The plastic canopy of a spraying drone stands clear of the frame on four supports. Design the support.

- Below: a 2 mm frame plate with a 4.5 mm hole. An M4 × 10 screw comes up through it.
- Above: the canopy's screw cup, with a flat underside 17 mm across, 2.5 mm thick, 100 mm above the plate's top face. An M4 × 10 screw comes down through it.
- Both screws lie on one vertical axis.
- Load: wind on the canopy, up to 12 N sideways on each support, held at both ends.
- The canopy comes off for service, so the upper screw is undone often.
- Outdoors, with some spray under the canopy.
- 4,000 a year.

The support sets a 100 mm distance and gives two M4 screws a thread that lasts. Plain 8 mm round bar in 6061-T6 does both: it is sawn to 100 mm, then drilled and tapped from each end in a jig.

Held at both ends, the post bends most at its ends: 12 N × 50 mm = 600 N mm. On an 8 mm bar with an M4 hole that is about 13 MPa. The diameter therefore follows from the thread, round which it leaves 2 mm of metal, and it sits well inside the 17 mm cup.

The screws reach 8 mm in from below and 7.5 mm from above. Each thread is 10 mm deep in a 13 mm hole, so neither screw bottoms before it clamps. Both ends are alike, and the post can't be fitted upside down.

The part in build123d (millimetres):

```python
"""Post."""

import math
from build123d import *

UP = (Align.CENTER, Align.CENTER, Align.MIN)
PITCH = {3: 0.5, 4: 0.7, 5: 0.8, 6: 1, 10: 1}
ARM_Z = 453  # height of the arms' axes
POST_TOP = 580
FRAME_T, FRAME_GAP = 2, 50
ROOF_Z = ARM_Z + FRAME_GAP / 2 + FRAME_T  # top of the upper plate
POST_D = 8


def tan(degrees):
    return math.tan(math.radians(degrees))


def hole(at, along, d, depth, tap=0, sink=0, ream=0):
    """A drilled hole; tap is the length of its thread, of diameter d, sink the diameter of its countersink, and ream what a reamer takes out of it."""
    return {"at": tuple(at), "along": tuple(along), "d": d, "depth": depth, "tap": tap, "sink": sink, "ream": ream}


def drilled(holes):
    """The room that holes take: the thread at its major diameter, then the drill with its point."""
    tools = []
    for h in holes:
        r = (h["d"] - (PITCH[h["d"]] if h["tap"] else 0)) / 2
        mouth = [(h["sink"] / 2 + 1, -1), (h["d"] / 2, (h["sink"] - h["d"]) / 2)] if h["sink"] else [(h["d"] / 2, -1)]
        thread = [(h["d"] / 2, h["tap"]), (r, h["tap"])] if h["tap"] else []
        with BuildPart() as tool:
            with BuildSketch(Plane.XZ):
                Polygon((0, -1), *mouth, *thread, (r, h["depth"]), (0, h["depth"] + r / tan(59)), align=None)
            revolve(axis=Axis.Z)
        tools.append(Plane(h["at"], z_dir=h["along"]).location * tool.part)
    return tools


POST_L = POST_TOP - ROOF_Z
POST_HOLES = [hole((0, 0, z), (0, 0, way), 4, 13, 10) for z, way in ((0, 1), (POST_L, -1))]

with BuildPart() as post:
    Cylinder(POST_D / 2, POST_L, align=UP)
    add(drilled(POST_HOLES), mode=Mode.SUBTRACT)

result = post.part
```
